A robot's 24 V power supply sits on a sheet tray under other wiring, and the owner must be able to lift it out from above. This part joins supply and tray. The supply weighs 0.76 kg, and its floor measures 115 x 215 mm. From its centre, M4 threads lie at 25 mm to each side and 75 mm lengthwise; screws may enter them by 3 mm at most. The tray offers M4 nuts on the long centre line, 115 mm either way, and 10 mm holes under the supply's own screws. Neighbouring units leave 260 mm of length. The place is dry and indoors; 200 a year are needed.

Screws reach the threads in the supply's floor only from below, so it needs a carrier whose own screws are reached from above. A flat strip, 80 x 246 mm, does that. It runs 15.5 mm past each end of the supply, which leaves the two tray screws clear of the case.

The thickness follows from the screw limit. An M4 x 4 screw through 1.2 mm sheet enters 2.8 mm, inside the 3 mm allowed. Sheet of 1.0 mm would use up the whole allowance.

All six holes are 4.5 mm. The supply's screw heads drop into the tray's 10 mm holes, so the plate lies flat. Galvanised steel needs no paint, and laser cutting finishes the piece without a bend. The corners are rounded to 3 mm.

The model, in build123d:

```python
"""Supply plate."""

import math
from collections import namedtuple
from functools import cache
from build123d import *

UP = (0, 0, 1)
BOTH = (-1, 1)
CLEAR = {3: 3.4, 4: 4.5, 5: 5.5, 6: 6.6, 8: 9.0}
THIN = 1.2
SUPPLY_AT = (170, 510)
SUPPLY_PLATE, SUPPLY_EAR = (80, 246, THIN), 115
SUPPLY_SCREWS = [(SUPPLY_AT[0] + a * 25, SUPPLY_AT[1] + b * 75) for a in BOTH for b in BOTH]
SUPPLY_PLATE_SCREWS = [(SUPPLY_AT[0], SUPPLY_AT[1] + s * SUPPLY_EAR) for s in BOTH]
Drilling = namedtuple("Drilling", "kind at way d depth through pitch")


def drilled(points, way, d, depth, through=True):
    return [Drilling("drill", p, way, d, depth, through, 0) for p in points]


def pilot(hole):
    """Diameter and depth of the drill that goes first."""
    if hole.kind == "tap":
        return round(hole.d - hole.pitch + 0.001, 1), hole.depth + (0 if hole.through else 3 * hole.pitch)
    return hole.d - 0.2 * (hole.kind == "ream"), hole.depth


@cache
def hole_form(hole):
    d, depth = pilot(hole)
    point = 0 if hole.through or hole.kind in ("sink", "bore", "fit", "lead") else d / 2 / math.tan(math.radians(59))
    step = [(d / 2, hole.depth), (d / 2, depth)] if depth > hole.depth else []
    with BuildPart(mode=Mode.PRIVATE) as form:
        turn([(0, 0), (hole.d / 2, 0), *[(hole.d / 2, hole.depth)] * (hole.kind != "lead"), *step, (0, depth + point)])
    return form.part


def drill(holes):
    """Cuts the listed holes in the part that is being built."""
    add([Plane(h.at, z_dir=h.way).location * hole_form(h._replace(at=None, way=None)) for h in holes], mode=Mode.SUBTRACT)


def outline(points, plane=Plane.XY, radii=None):
    """A sketch of a polygon; radii rounds the corners that it names by their place in the list."""
    with BuildSketch(plane, mode=Mode.PRIVATE) as sketch:
        area = sum(a[0] * b[1] - a[1] * b[0] for a, b in zip(points, [*points[1:], points[0]]))
        Polygon(*(points if area > 0 else points[::-1]), align=None)
        for k, radius in (radii or {}).items():
            fillet(sketch.vertices().sort_by_distance((*points[k], 0))[0], radius)
    return sketch.sketch


def turn(profile, mode=Mode.ADD):
    """Revolves (radius, z) points about Z."""
    revolve(outline(profile, Plane.XZ), Axis.Z, mode=mode)


def slab(size):
    """A plate centred on Z, standing on z = 0."""
    Box(*size, align=(Align.CENTER, Align.CENTER, Align.MIN))


with BuildPart() as plate:
    slab(SUPPLY_PLATE)
    fillet(plate.edges().filter_by(Axis.Z), 3)
    drill(drilled([(x - SUPPLY_AT[0], y - SUPPLY_AT[1], 0) for x, y in SUPPLY_SCREWS + SUPPLY_PLATE_SCREWS], UP, CLEAR[4], THIN))

result = plate.part
```
